Visitors' shoes will knock this part daily: the cover round a guide robot's base, 3,000 a year. Datum: floor under the centre, y rearward, z up.

Below it, a floor pan has a 205 mm radius at z 33 and a centring lip of 201.7 mm radius inside. The cover rests on a plate at z 138, with M4 screws from above at (±45, ±48) that also clamp a collar of 90 mm radius on top. A scanner looks out just over z 148; its 54 mm drum rises at y −125. Tyres, 42 wide at x ±150, rise to z 144.2. Two 20 × 40 uprights at x ±60, and leads between them, pass through the middle.

A safety edge wraps the front up to z 54; its ends slant from y −78 at z 33 to y −98 at the top. Charging contacts, 26 wide and up to z 50, come out 33° either side of the rear.

Height is what's tight here. The scanner caps the top at z 148 and the tyres reach 144.2, so a 3 mm deck leaves 0.8 mm over them at full swing. That suits a moulding that repeats well, and ABS takes knocks.

The side leans in from 205 mm radius at the rim to 188 mm at z 143, so the cover draws off its core in one straight pull; just at the rim it is nearly upright. Inside, the 202 mm rim slips over the pan's lip with at least 0.3 mm to spare.

A ring rib of 88 mm radius and four screw bosses stand on the plate at z 138. They carry the clamp and the collar without bending the deck. The middle opening is 152 × 64 mm, and the scanner's hole leaves 2.5 mm all round. The rim is cut away round the safety edge with a 0.4 mm seam, and notched 28 mm wide for each contact. The gate sits on the deck, where the collar's part hides it.

CAD program (FreeCAD, mm):

```python
"""Base cover."""

import math

import FreeCAD as App
import Part
from FreeCAD import Vector

SIDES = (-1, 1)
CLEAR = {3: 3.4, 4: 4.5, 5: 5.5, 6: 6.6}  # ISO 273, medium
SEAM = 0.4
DRAFT = 1


def grid(x, y, about=(0, 0)):
    return [(about[0] + i * x, about[1] + k * y) for i in SIDES for k in SIDES]


def tan(degrees):
    return math.tan(math.radians(degrees))


BASE_R, BASE_WALL, BASE_CROWN_R = 205, 3, 365
SKIRT_TOP = 33
BAND_TOP = 54
BAND_END, BAND_END_TOP = -78, -98
CREASE_R, CREASE_Z, DECK_R, DECK_Z = 188, 143, 166, 148
COLLAR_R = 90
DECK_OPENING = (152, 64, 8)
DECK_SCREWS = grid(45, 48)
CONTACT_ANGLES = (57, 123)
CONTACT_W = 26
CONTACT_H = 17
CONTACT_IN = 176
PLATE = 3.04
UPPER_Z = 135
UPPER_TOP = UPPER_Z + PLATE
LIDAR_Y = -125
LIDAR_W = 56


def panel(wide, high, corner, at=(0, 0), z=0):
    x, y = wide / 2 - corner, high / 2 - corner
    centres = [Vector(at[0] + i * x, at[1] + k * y, z) for i, k in ((1, 1), (-1, 1), (-1, -1), (1, -1))]
    arcs = [Part.makeCircle(corner, c, Vector(0, 0, 1), 90 * n, 90 * (n + 1)) for n, c in enumerate(centres)]
    edges = []
    for n, arc in enumerate(arcs):
        following = arcs[(n + 1) % 4]
        edges += [arc, Part.makeLine(arc.valueAt(arc.LastParameter), following.valueAt(following.FirstParameter))]
    return Part.Wire(edges)


def drafted(wide, high, corner, start, end, at=(0, 0), draft=DRAFT):
    """The panel at z = start, narrowing toward z = end."""
    inset = abs(end - start) * tan(draft)
    wires = [
        panel(wide, high, corner, at, start),
        panel(wide - 2 * inset, high - 2 * inset, corner - inset, at, end),
    ]
    return Part.makeLoft(wires, True, True)


def base_skin(inset=0.0):
    """The base's outer body, or what lies inset inside it."""
    crease = Vector(CREASE_R - 0.8 * inset, 0, CREASE_Z - 0.8 * inset)
    skirt = Vector(BASE_R - inset, 0, SKIRT_TOP)
    outline = Part.makePolygon([
        crease,
        Vector(DECK_R, 0, DECK_Z - inset),
        Vector(0, 0, DECK_Z - inset),
        Vector(0, 0, 0),
        Vector(BASE_R - inset + 0.5, 0, 0),
        skirt,
    ])
    radius = BASE_CROWN_R - inset
    chord = crease - skirt
    sagitta = radius - math.sqrt(radius**2 - (chord.Length / 2) ** 2)
    outward = Vector(chord.z, 0, -chord.x).normalize()
    middle = (skirt + crease) * 0.5 + outward * sagitta
    crown = Part.Arc(skirt, middle, crease).toShape()
    face = Part.Face(Part.Wire(outline.Edges + [crown]))
    return face.revolve(Vector(0, 0, 0), Vector(0, 0, 1), 360)


def band_outline(grow):
    """Where the dark safety edge runs round the front, with its slanted ends."""
    outline = Part.makePolygon([
        Vector(-220, -220, SKIRT_TOP - 2),
        Vector(-220, BAND_END + 2 + grow, SKIRT_TOP - 2),
        Vector(-220, BAND_END_TOP + grow, BAND_TOP + grow),
        Vector(-220, -220, BAND_TOP + grow),
        Vector(-220, -220, SKIRT_TOP - 2),
    ])
    return Part.Face(outline).extrude(Vector(440, 0, 0))


def contact_notch(angle):
    """Room for a charging contact in the base cover's rim."""
    notch = drafted(40, CONTACT_W + 2, 1, -3, CONTACT_H + 0.5, at=(20, 0))
    notch.translate(Vector(CONTACT_IN, 0, SKIRT_TOP + 0.2))
    notch.rotate(Vector(0, 0, 0), Vector(0, 0, 1), angle)
    return notch


under = DECK_Z - BASE_WALL
cover = base_skin().cut(base_skin(BASE_WALL))
cover = cover.cut(Part.makeBox(600, 600, SKIRT_TOP + SEAM + 1, Vector(-300, -300, -1)))
cover = cover.cut(band_outline(SEAM))
for a in CONTACT_ANGLES:
    cover = cover.cut(contact_notch(a))

# A ring rib and four bosses stand on the upper plate
height = under + 1 - UPPER_TOP
foot = Vector(0, 0, UPPER_TOP)
rib = Part.makeCone(COLLAR_R - 1.3, COLLAR_R - 1.1, height, foot).cut(
    Part.makeCone(COLLAR_R - 2.7, COLLAR_R - 2.9, height, foot)
)
bosses = [
    Part.makeCone(8.5 / 2, 8.5 / 2 + height * tan(DRAFT), height, Vector(x, y, UPPER_TOP))
    for x, y in DECK_SCREWS
]
cover = cover.multiFuse([rib] + bosses).removeSplitter()
for x, y in DECK_SCREWS:
    cover = cover.cut(Part.makeCylinder(CLEAR[4] / 2, DECK_Z - UPPER_TOP + 2, Vector(x, y, UPPER_TOP - 1)))

cover = cover.cut(drafted(*DECK_OPENING, under - 1, DECK_Z + 1))
cover = cover.cut(Part.makeCone(LIDAR_W / 2 + 1.7, LIDAR_W / 2 + 1.5, 5, Vector(0, LIDAR_Y, under - 1)))

result = cover.removeSplitter()
Part.show(result)
```
